- Closes the open end of a robot arm's shoulder hub. Behind it lie the screws that hold the arm to its joint.
- A technician takes it off by hand, without unscrewing anything, and puts it back many times.
- Hub: bore 94 mm, free for 9 mm of depth, with a 0.5 mm chamfer at its mouth. The end face is 106 mm across.
- It must stay put while the arm swings, and keep ash and wiping water out.
- It shows, so it is coloured. Patients and staff may brush against it.
- 200 a year.

Acetal in coloured bar needs no paint that could chip when the cap is prised out, and it turns cleanly. At 200 a year that beats a mould.

An O-ring both holds and seals. The spigot is 93.8 mm across and 7 mm long, and its groove is 91 mm in diameter and 2.7 mm wide. A 2 mm ring has 1.5 mm of room there, so it is squeezed by a quarter. The spigot's end is chamfered 0.8 mm to find the bore.

Outside, the head is 100 mm across and 9 mm thick. It covers the bore by 3 mm all round and leaves a 3 mm step to the hub's edge. If its whole underside lay flat on the hub, there would be no gap for a fingernail or a flat tool, and the cap couldn't be counted on to come off by hand. So a rebate 1.5 mm high and 1.5 mm deep is turned all round under the rim; 1 mm of the head still bears on the hub outside the bore's chamfer. The rim is rounded at 6 mm above and its lower edge is broken by 0.3 mm, so nothing catches on it.

The inside is bored 86 mm and leaves a 3 mm face, which saves weight that the ring would otherwise have to hold.

The model, in FreeCAD:

```python
"""Large blue cap. z = 0 on the hub's end; an O-ring, squeezed by a quarter, holds the spigot in the hub."""

import math
import FreeCAD as App
import Part
from FreeCAD import Vector

cap_d, cap_t, cap_bore = 100, 9, 94
CAP_SPIGOT = 7
CAP_CORD = 2
CAP_GROOVE = (-4.7, -2)
CAP_REBATE = 1.5  # high and deep, all round under the rim: a fingernail or a flat tool gets hold here


def broken(points):
    """A profile of (diameter, z) or (diameter, z, chamfer), with its chamfers worked in."""
    out = []
    for k, (d, z, *edge) in enumerate(points):
        for other in (points[k - 1], points[(k + 1) % len(points)]) if edge else ():
            far = math.hypot((other[0] - d) / 2, other[1] - z)
            out.append((d + (other[0] - d) * edge[0] / far, z + (other[1] - z) * edge[0] / far))
        if not edge:
            out.append((d, z))
    return out


def half_section(points):
    """The face in the XZ plane that a profile of (diameter, z) encloses."""
    corners = [Vector(d / 2, 0, z) for d, z in broken(points)]
    return Part.Face(Part.makePolygon(corners + corners[:1]))


spigot = cap_bore - 0.2
groove = cap_bore - 1.5 * CAP_CORD
bore = cap_bore - 8
floor = cap_t - 3
edge = cap_t - 3
low, high = CAP_GROOVE
seat = cap_d - 2 * CAP_REBATE

profile = [(0, cap_t), (cap_d, cap_t), (cap_d, CAP_REBATE, 0.3), (seat, CAP_REBATE), (seat, 0), (spigot, 0),
           (spigot, high), (groove, high), (groove, low), (spigot, low),
           (spigot, -CAP_SPIGOT, 0.8), (bore, -CAP_SPIGOT), (bore, floor), (0, floor)]

cap = half_section(profile).revolve(Vector(0, 0, 0), Vector(0, 0, 1), 360)
rim = [e for e in cap.Edges if e.CenterOfMass.z > cap_t - 0.01]
cap = cap.makeFillet(edge, rim)

result = cap
Part.show(result)
```
